The robot's hub motor is open on its inner side. Please close it with a part that turns with the hub and carries the inner bearing. Distances are inboard from the hub's open face.

The hub is 122 mm across with a 106 mm bore, and has six M3 threads on a 114 mm circle. The bearing is a 6003 with seals on both sides, 35 × 10 mm, from −0.5 to 9.5 mm; its outer ring is pressed into your part and must be stopped on the inboard side. A 17 mm axle passes through. A magnetic ring, 76 mm outside, 66 mm inside and 4 mm thick, is glued in with its back at 4.5 mm; a sensor reads it across 0.6 mm. Fixed suspension parts begin at 18 mm.

The bearing carries up to 230 N on a sill. Keep out dust and splashes. 2,000 a year.

Bearing, spigot and magnet ring must run true to one another, so they belong in one rigid piece. The dished shape wastes much metal if cut from solid. I cast it in A356 in a metal mould and turn the fits.

A 105.9 mm spigot, 2.5 mm long, centres the cover in the hub and closes the joint behind the 3 mm flange. Six 3.4 mm holes take the M3 screws.

The bearing sits in a 43 mm boss with 4 mm of wall. Its seat is turned to 34.982 mm for a press fit. Behind it a 3.5 mm lip with a 26 mm opening stops the outer ring without touching the inner one. The cover ends 13 mm behind the hub's face, 5 mm short of the suspension.

The magnet ring drops into a turned 76.1 mm recess, whose floor sets the sensor's gap. The outer part of the dish stays as cast, with sloping walls that leave the mould easily.

The part in CadQuery (millimetres):

```python
"""Wheel cover. z runs outboard along the axle; the hub's open face lies at z = -13."""

import math
import cadquery as cq

CLEAR = {3: 3.4, 4: 4.5, 5: 5.5, 6: 6.6}  # ISO 273 medium clearance holes


def polar(r, angle):
    return r * math.cos(math.radians(angle)), r * math.sin(math.radians(angle))


TYRE_W = 33
HUB_D = 122
RIM_Z = 22
RIM_STEP = 2
CAP_D = 84
TYRE_Z = RIM_Z - RIM_STEP
HUB_Z = TYRE_Z - TYRE_W
LID_T = 3
LID_SPIGOT = 2.5
LID_BOSS_D = 43
LID_HOLE = 26
LID_CAP_D, LID_CAP_Z, LID_BACK, LID_FACE, MAGNET_SEAT_D = 50, -26, -21, -17.5, 76.1
LID_SCREWS = [polar(57, a) for a in range(0, 360, 60)]
INNER_BEARING, INNER_BEARING_Z = (17, 22.8, 35, 10), -22.5  # 6003: bore, inner ring, outside, width
TIGHT = 0.018
ROTOR_D = 106
LID_SPIGOT_D = ROTOR_D - 0.1
COLLAR_Z = INNER_BEARING_Z + INNER_BEARING[3]


def turned(*profile):
    """Half section (radius, z) of a round piece."""
    return cq.Workplane("XZ").polyline(profile).close()


def cover_back():
    """The cover's turned back (radius, z), from the bearing's cap out to the flange."""
    cap = LID_CAP_D / 2
    return [(cap - 0.5, LID_CAP_Z), (cap, LID_CAP_Z + 0.5), (cap, LID_BACK), (CAP_D / 2, LID_BACK), (ROTOR_D / 2 + 0.5, HUB_Z - LID_T)]


def cover_cast_inside():
    """The cover's dish as cast (radius, z), from the spigot in to the encoder ring's seat."""
    return [(49.5, HUB_Z + LID_SPIGOT), (49, HUB_Z - 0.7), (39, LID_FACE + 1), (MAGNET_SEAT_D / 2, LID_FACE + 1)]


seat, spigot, rim, lip = (INNER_BEARING[2] - TIGHT) / 2, LID_SPIGOT_D / 2, HUB_D / 2 - 0.5, HUB_Z + LID_SPIGOT
cover = (
    turned((LID_HOLE / 2, LID_CAP_Z), *cover_back(), (rim, HUB_Z - LID_T), (rim, HUB_Z), (spigot, HUB_Z), (spigot, lip - 0.4), (spigot - 0.4, lip), *cover_cast_inside(),
           (MAGNET_SEAT_D / 2, LID_FACE), (LID_BOSS_D / 2, LID_FACE), (LID_BOSS_D / 2, COLLAR_Z), (seat + 0.5, COLLAR_Z), (seat, COLLAR_Z - 0.5),
           (seat, INNER_BEARING_Z), (LID_HOLE / 2, INNER_BEARING_Z))
    .revolve(360, (0, 0, 0), (0, 1, 0))
    .copyWorkplane(cq.Workplane("XY"))
    .pushPoints(LID_SCREWS)
    .hole(CLEAR[3])
)

result = cover
```
